Design the joint between a welding head and the round bar that carries it. The welder sets the head's angle by hand, without tools, to any position round the bar, and it must then hold 7 N m.

Datum: the bar's axis and its end face. The bar is 24.94 mm in diameter. A groove 5.2 mm wide and 2.2 mm deep runs round it, centred 12 mm from the end; use it so that a loose head cannot slide off. A keyway 4.06 mm wide and 2 mm deep runs along the bar, across the groove and out through the end. A rack on the bar begins 68 mm from the end.

The head's height slide is an aluminium body whose flat back lies in the plane of the bar's end. It has M5 threads 15 mm left and 22 mm right of the axis, each at 26 mm below and 24 mm above, and 4 mm dowels 10 mm left and 18 mm right, 39 mm below.

300 a year; dust and spatter.

A slit clamp milled in one piece with its mounting plate holds at any angle and has no loose jaws. 6061-T6 is springy enough for the jaws and keeps the overhung head light.

The plate is 8 mm thick, 54 × 82 mm, and covers all six fixings. The boss is 38 mm across and 28 mm long, with 6.5 mm of wall round the bar. One slit runs up from the bore. A second slit, across the boss, frees the jaws from the stiff plate; without it they could hardly close.

An M6 tommy screw crosses the lug 20 mm above the axis. A hand torque of 3 N m gives 3 / (0.2 × 0.006) = 2.5 kN. The second slit ends level with the axis, and below it the boss is one with the plate, so each jaw bends at that level, 16 mm beside the axis. The bar pushes back near the jaw's top with at most 20/16 of the screw's force: 3.1 kN a jaw, 6.2 kN for both. Bending the jaws may take a third of that, which leaves 4.1 kN. Grip is 2 × 0.12 × 4.1 kN × 12.5 mm = 12 N m, against the 7 N m asked.

An M5 set screw from below, 12 mm from the bar's end, stands in the groove. Where the head's angle brings it over the keyway, its 5 mm thread still catches by 0.47 mm on each side.

CAD program (build123d, mm):

```python
"""Swivel."""

from build123d import *

X, Y, Z = Vector(1, 0, 0), Vector(0, 1, 0), Vector(0, 0, 1)
METRIC = {2.5: (0.45, 2.9, 4.5, 2), 3: (0.5, 3.4, 5.5, 2.5), 4: (0.7, 4.5, 7, 3), 5: (0.8, 5.5, 8.5, 4), 6: (1, 6.6, 10, 5), 8: (1.25, 9, 13, 6), 10: (1.5, 11, 16, 8)}
press = 0.02
bar_d = 25
keeper_y = -12
swivel_t, swivel_l, swivel_d, swivel_low, swivel_top, lug_w, lug_z, lug_top, slit = 8, 28, 38, -52, 30, 20, 20, 28, 1.5
cross_slit_y = -swivel_t - 0.5 - slit / 2  # frees the clamp's jaws from the plate
swivel_screws, swivel_dowels, tommy_y = [(x, z) for x in (-15, 22) for z in (-26, 24)], [(-10, -39), (18, -39)], -19
slide_x = 4
slide_w = 56


def place(at, way=Z, across=None):
    """A place whose z points along way."""
    return Location(Plane(at, x_dir=across or (Y if abs(Vector(way).X) > 0.99 else Y.cross(way) if Vector(way).X else X), z_dir=way))


def block(x, y, z, mode=Mode.ADD):
    with Locations((x[0], y[0], z[0])):
        Box(x[1] - x[0], y[1] - y[0], z[1] - z[0], align=Align.MIN, mode=mode)


def holes(points, way, d, depth, mouth=0):
    """Holes that enter at the points; mouth is the depth of a 90 degree chamfer."""
    with Locations(*[place(p, way) for p in points]):
        Cylinder(d / 2, depth, align=(Align.CENTER, Align.CENTER, Align.MIN), mode=Mode.SUBTRACT)
        if mouth:
            Cone(d / 2 + mouth, d / 2, mouth, align=(Align.CENTER, Align.CENTER, Align.MIN), mode=Mode.SUBTRACT)


def counterbored(points, way, m, depth, sunk):
    holes(points, way, METRIC[m][1], depth)
    holes(points, way, METRIC[m][2] + 0.6, sunk)


def outline(corners, plane=Plane.XY):
    """A polygon; a corner's third number is its radius."""
    turning = sum(a[0] * b[1] - a[1] * b[0] for a, b in zip(corners, corners[1:] + corners[:1]))
    with BuildSketch(plane) as sketch:
        Polygon(*[c[:2] for c in corners[:: 1 if turning > 0 else -1]], align=None)
        for u, v, r in (c for c in corners if len(c) == 3):
            fillet(sketch.vertices().sort_by_distance((u, v, 0))[0], r)
    return sketch.sketch


def rounded(u, v, r, plane=Plane.XY):
    return outline([(u[0], v[0], r), (u[1], v[0], r), (u[1], v[1], r), (u[0], v[1], r)], plane)


r, w = swivel_d / 2, slide_w / 2
with BuildPart() as swivel:
    extrude(rounded((slide_x - w + 1, slide_x + w - 1), (swivel_low, swivel_top), 5, Plane.XZ), swivel_t)
    with BuildSketch(Plane.XZ) as boss:
        Circle(r)
        Rectangle(lug_w, lug_top, align=(Align.CENTER, Align.MIN))
        fillet([v for v in boss.vertices() if abs(v.X) < r - 1 and 0 < v.Y < lug_top - 1], 5.5)
    extrude(amount=swivel_l)
    holes([(0, -swivel_l, 0)], Y, bar_d - press, swivel_l, 0.6)
    block((-slit / 2, slit / 2), (-swivel_l, 0), (0, swivel_top), Mode.SUBTRACT)
    block((-r, r), (cross_slit_y - slit / 2, cross_slit_y + slit / 2), (0, lug_top), Mode.SUBTRACT)
    counterbored([(r, tommy_y, lug_z)], -X, 6, r, r - lug_w / 2)
    holes([(0, tommy_y, lug_z)], -X, 6, r)
    holes([(0, keeper_y, -r)], Z, 5, 9)
    holes([(x, -swivel_t, z) for x, z in swivel_screws], Y, METRIC[5][1], swivel_t)
    holes([(x, -swivel_t, z) for x, z in swivel_dowels], Y, 4 + press, swivel_t)

result = swivel.part
```
